Needed: the shaft that joins a telescope's saddle to its counterweights and turns in the mount's housing. Datum: where its axis crosses the polar axis, saddle side positive.

- Bearings: 24 mm bores, from −45 to about −31 in the housing and from 30 to 81 in a worm wheel.
- Saddle: 20 mm bore from 82 to its floor at 97. Two M5 screws come through the floor, 5 mm either side of the axis.
- A ring with M22 × 1.5 thread, from −58 to −47.5, bears on a washer at −46. Its mouth is recessed for a 24 mm journal.
- Weight shaft: M14 stud, entering 20 mm from the lower end, which is at −88.
- A sight line at least 12 mm wide crosses at 0.
- Bending: 14 N m at the lower bearing, 13 N m at the crossing.
- Dew, −10 to 40 °C; 4,000 a year.

All this shaft's diameters and its M14 thread lie on one axis, so it is turned between collet and centre, from free-cutting steel, and zinc plated. The sight hole crosses that axis and the two M5 threads stand 5 mm off it, so these are drilled and tapped with the lathe's driven tools.

The sight hole governs strength. I make it 14 mm through a 23.94 mm journal. In the worse direction about 279 mm³ of section modulus remains, so 13 N m gives 47 MPa, which is low for this steel.

The journal runs 1.7 mm past the housing's lower face, through the thrust washer and into the ring's recess, so the washer is centred on it. A relief groove then lets the M22 thread run out.

At the top a 20.02 mm seat is a light press in the saddle. Its step stops 0.3 mm short of the saddle's shoulder, so the end face alone seats on the floor. Two M5 threads pull it down and keep it from turning.

The lower end is 20 mm across, with an M14 thread 24 mm deep, so the stud can't bottom.

The part in build123d (millimetres):

```python
"""Dec spindle."""

import math
from build123d import *

CUT = Mode.SUBTRACT
X = Vector(1, 0, 0)
Z = Vector(0, 0, 1)


def sin(degrees):
    return math.sin(math.radians(degrees))


def cos(degrees):
    return math.cos(math.radians(degrees))


def tan(degrees):
    return math.tan(math.radians(degrees))


def polar(radius, degrees, centre=(0, 0)):
    return centre[0] + radius * cos(degrees), centre[1] + radius * sin(degrees)


def bearing(start, end):
    """The direction from one point of a sketch to another, in degrees."""
    return math.degrees(math.atan2(end[1] - start[1], end[0] - start[0]))


def hole(at, along, d, depth, **more):
    """A drilled hole, depth to the end of its full diameter; more: tap, tap_depth, pitch, ream, countersink."""
    return dict(at=tuple(Vector(at)), along=tuple(Vector(along)), d=d, depth=depth, **more)


DEC_THREAD = (22, 1.5)
JOURNAL_PLAY = 0.06
JOURNAL_OVER = 1.7
DEC_FOOT = -45
DEC_JOURNAL = 24
DEC_SEAT = 20
DEC_GRIP = 0.02
SPINDLE_SCREWS = 5
SADDLE_SHOULDER = 82
SPINDLE_END = -88


def segments(corners):
    """The lines and arcs round an outline of corners (x, y) or (x, y, radius): (start, end, radius), positive where it turns left."""
    bends = []
    for before, corner, after in zip([corners[-1], *corners], corners, [*corners[1:], corners[0]]):
        here, radius = Vector(corner[:2]), corner[2] if len(corner) > 2 else 0
        come, go = (here - Vector(before[:2])).normalized(), (Vector(after[:2]) - here).normalized()
        turn = math.atan2(come.cross(go).Z, come.dot(go))
        reach = radius * math.tan(abs(turn) / 2)
        bends.append((here - come * reach, here + go * reach, math.copysign(radius, turn)))
    lines = [(bend[1], following[0], 0) for bend, following in zip(bends, [*bends[1:], bends[0]])]
    return [((a.X, a.Y), (b.X, b.Y), r) for pair in zip(bends, lines) for a, b, r in pair if (a - b).length > 1e-6]


def arc_middle(start, end, radius):
    chord = math.dist(start, end)
    rise = abs(radius) - math.sqrt(max(radius**2 - chord**2 / 4, 0))
    return polar(math.copysign(rise, radius), bearing(start, end) - 90, ((start[0] + end[0]) / 2, (start[1] + end[1]) / 2))


def sketch(corners, plane=Plane.XY):
    edges = [Edge.make_three_point_arc(a, arc_middle(a, b, r), b) if r else Edge.make_line(a, b) for a, b, r in segments(corners)]
    return Face(Wire(edges)).moved(plane.location)


def turned(profile, plane=Plane.XY, mode=Mode.ADD):
    """Revolves a profile of (radius, height) about the plane's normal."""
    revolve(sketch(profile, Plane(plane.origin, plane.x_dir, -plane.y_dir)), Axis(plane.origin, plane.z_dir), mode=mode)


def drill(holes):
    """Holes with the drill's point; threads at their major diameter."""
    for h in holes:
        radius, mouth = h["d"] / 2, h.get("countersink", 0) / 2
        wide, deep = h.get("tap", h.get("ream", h["d"])) / 2, h.get("tap_depth", h["depth"])
        entry = [(mouth, -1), (mouth, 0), (wide, mouth - wide)] if mouth else [(wide, -1)]
        step = [(wide, deep), (radius, deep)] if deep < h["depth"] else [(wide, h["depth"])] * (wide > radius)
        turned([(0, -1), *entry, *step, (radius, h["depth"]), (0, h["depth"] + radius / tan(59))], Plane(h["at"], z_dir=h["along"]), CUT)


def spindle_neck(journal, thread, face):
    """From a spindle's thread over its relief to the journal, which runs on past the thrust face."""
    end, relief = face - JOURNAL_OVER, thread[0] / 2 - 1.1
    return [(thread[0] / 2, end - 3), (relief, end - 3), (relief, end), (journal / 2 - 0.5, end), ((journal - JOURNAL_PLAY) / 2, end + 0.5)]


DEC_RING_END, DEC_SPINDLE_TOP, SIGHT_HOLE, SHAFT_THREAD = -58, 97, 14, 14
DEC_NECK, DEC_STEP = spindle_neck(DEC_JOURNAL, DEC_THREAD, DEC_FOOT), SADDLE_SHOULDER - 0.3
DEC_SPINDLE_PROFILE = [(0, SPINDLE_END), (9.5, SPINDLE_END), (10, SPINDLE_END + 0.5), (10, DEC_RING_END - 3), (DEC_THREAD[0] / 2, DEC_RING_END - 2), *DEC_NECK, ((DEC_JOURNAL - JOURNAL_PLAY) / 2, DEC_STEP),
                       ((DEC_SEAT + DEC_GRIP) / 2, DEC_STEP), ((DEC_SEAT + DEC_GRIP) / 2, DEC_SPINDLE_TOP - 1), (DEC_SEAT / 2 - 0.4, DEC_SPINDLE_TOP), (0, DEC_SPINDLE_TOP)]
DEC_SPINDLE_HOLES = [hole((0, 0, SPINDLE_END), Z, 12, 28, tap=SHAFT_THREAD, tap_depth=24), hole((DEC_JOURNAL / 2, 0, 0), -X, SIGHT_HOLE, DEC_JOURNAL + 1)]
DEC_SPINDLE_HOLES += [hole((x, 0, DEC_SPINDLE_TOP), -Z, 4.2, 15.5, tap=5, tap_depth=13.7) for x in (-SPINDLE_SCREWS, SPINDLE_SCREWS)]
profile = DEC_SPINDLE_PROFILE
holes = DEC_SPINDLE_HOLES

with BuildPart() as part:
    turned(profile)
    drill(holes)

result = part.part
```
